Two folding blades must be held on a toy rotor's hub so that they can feather together. The datum is the hub's centre, with X along the blades. The hub is 3.8 mm across, with 1.4 mm trunnions along X out to 4.7 mm; tilt about them must stop at about 10°. The blades hinge at X = ±10 mm; their eyes are 5.6 mm across and 1.3 mm thick with a 3.0 mm hole, and they fold 90° either way. A separate cap closes the upper half from above with two 1.2 x 4 mm tapping screws, whose heads sit at +1.75 mm. It has 2.95 mm sockets on the hinge lines, up to +0.95 mm. A control link snaps on at (-1.5, -8, 0) with a 2.15 mm spherical socket. Each blade pulls outward with about 4.4 N at 3,750 rpm. 200,000 a year are needed.

With the cap taking the upper half, this part is a plate 1.75 mm thick below the trunnion axis. It is moulded in ABS, which is stiff and takes tapping screws.

**Tilt.** Half-bearings of 1.6 mm carry the trunnions. The window round the hub is 4.0 mm long and 4.5 mm wide, so its edge meets the hub at 10.5°. No separate stop is needed.

**Blades.** A 2.8 mm post stands at each hinge. It passes through the blade and 0.25 mm into the cap's jaw, so it is held at both ends. The pull gives 4.4 / (2.8 x 1.3) = 1.2 MPa in the eye. A boss below lengthens the post, and the screw bites over 3.2 mm. The jaws are cut for a 1.4 mm gap, which leaves the eye 0.1 mm.

**Link.** A 2 mm ball on a 1.2 mm stem takes the socket. A second ball opposite balances it.

The part in FreeCAD (millimetres):

```python
"""Lower holder."""

import math
import FreeCAD as App
import Part
from FreeCAD import Vector

HUB_DRAFT = 0.55
RUN = 0.2
BLADE_SCREW = (1.2, 4)
LOWER = 1
HUB_D = 3.8
TRUNNION_D, TRUNNION_REACH = 1.4, 4.7
HOLDER_HALF, HOLDER_END_D, HOLDER_WAIST, BLOCK_HALF = 1.75, 5.2, (7.5, 3.7), 5.7
HINGE_R, POST_D, POST_SPIGOT, JAW_GAP, HOLDER_BOSS = 10, 2.8, 0.25, 1.4, 0.9
HOLDER_TILT = 10.5
STUD_AT, BALL_D, STEM_D = (1.5, 8), 2, 1.2


def hub_d(z):
    """A hub is widest at the holder's axis, and has draft toward both ends."""
    return HUB_D - 2 * abs(z) * math.tan(math.radians(HUB_DRAFT))


def window(z, half_height, tilt):
    """The width of a window round the hub whose edge meets the hub at that tilt."""
    return hub_d(z) / math.cos(math.radians(tilt)) + 2 * half_height * math.tan(math.radians(tilt))


def holder_plate(side):
    """What holder and cap share: a jaw on that side of the axis, a block in the middle, a window and half a bearing for each trunnion."""
    z = min(0, side * HOLDER_HALF)
    up = Vector(0, 0, HOLDER_HALF)
    r = HOLDER_END_D / 2

    slot = Part.Wire([
        Part.LineSegment(Vector(-HINGE_R, -r, z), Vector(HINGE_R, -r, z)).toShape(),
        Part.Arc(Vector(HINGE_R, -r, z), Vector(HINGE_R + r, 0, z), Vector(HINGE_R, r, z)).toShape(),
        Part.LineSegment(Vector(HINGE_R, r, z), Vector(-HINGE_R, r, z)).toShape(),
        Part.Arc(Vector(-HINGE_R, r, z), Vector(-HINGE_R - r, 0, z), Vector(-HINGE_R, -r, z)).toShape(),
    ])
    waist = Part.Wire([Part.Ellipse(Vector(0, 0, z), *HOLDER_WAIST).toShape()])
    plate = Part.Face(slot).extrude(up).fuse(Part.Face(waist).extrude(up)).removeSplitter()

    length, width = HUB_D + RUN, window(0, HOLDER_HALF, HOLDER_TILT)
    opening = Part.makeBox(length, width, HOLDER_HALF + 2, Vector(-length / 2, -width / 2, z - 1))
    opening = opening.makeFillet(0.7, [e for e in opening.Edges if e.BoundBox.ZLength > 1])
    plate = plate.cut(opening)

    for x in (-BLOCK_HALF - 2 * HINGE_R, BLOCK_HALF):
        plate = plate.cut(Part.makeBox(2 * HINGE_R, 2 * HINGE_R, JAW_GAP, Vector(x, -HINGE_R, -JAW_GAP / 2)))

    reach = TRUNNION_REACH + 0.2
    bearing = Part.makeCylinder((TRUNNION_D + RUN) / 2, 2 * reach, Vector(-reach, 0, 0), Vector(1, 0, 0))
    return plate.cut(bearing).removeSplitter()


def studs(sense):
    """The places of the two ball studs, with Z pointing from each ball back along its stem."""
    return [
        App.Placement(
            Vector(side * STUD_AT[0], side * sense * STUD_AT[1], 0),
            App.Rotation(Vector(0, 0, 1), Vector(-side * sense, 0, 0), Vector(0, -side * sense, 0), "ZXY"),
        )
        for side in (1, -1)
    ]


def ball_stud(length):
    ball = Part.makeSphere(BALL_D / 2)
    stem = Part.makeCylinder(STEM_D / 2, 1.5)
    flare = Part.makeCone(STEM_D / 2, 0.85, 1.3, Vector(0, 0, 1.5))
    root = Part.makeCylinder(0.85, length - 2.8, Vector(0, 0, 2.8))
    return ball.multiFuse([stem, flare, root]).removeSplitter()


sense = LOWER

part = holder_plate(-1)

# hinge posts of the blades, with bosses below
post_height = HOLDER_HALF + HOLDER_BOSS + JAW_GAP / 2 + POST_SPIGOT
for x in (-HINGE_R, HINGE_R):
    base = Vector(x, 0, -HOLDER_HALF - HOLDER_BOSS)
    part = part.fuse(Part.makeCylinder(POST_D / 2, post_height, base))
    part = part.cut(Part.makeCylinder(0.8 * BLADE_SCREW[0] / 2, post_height + 2, base - Vector(0, 0, 1)))

for stud in studs(sense):
    along = stud.Rotation.multVec(Vector(0, 0, 1))
    at = stud.Base + along * (STUD_AT[1] - HOLDER_WAIST[1] - 0.2)
    part = part.fuse(Part.makeBox(2.2, 2, HOLDER_HALF, at - Vector(1.1, 1, HOLDER_HALF))).removeSplitter()
    part = part.fuse(ball_stud(STUD_AT[1] - HOLDER_WAIST[1] - 0.1).transformed(stud.toMatrix()))

result = part.removeSplitter()
Part.show(result)
```
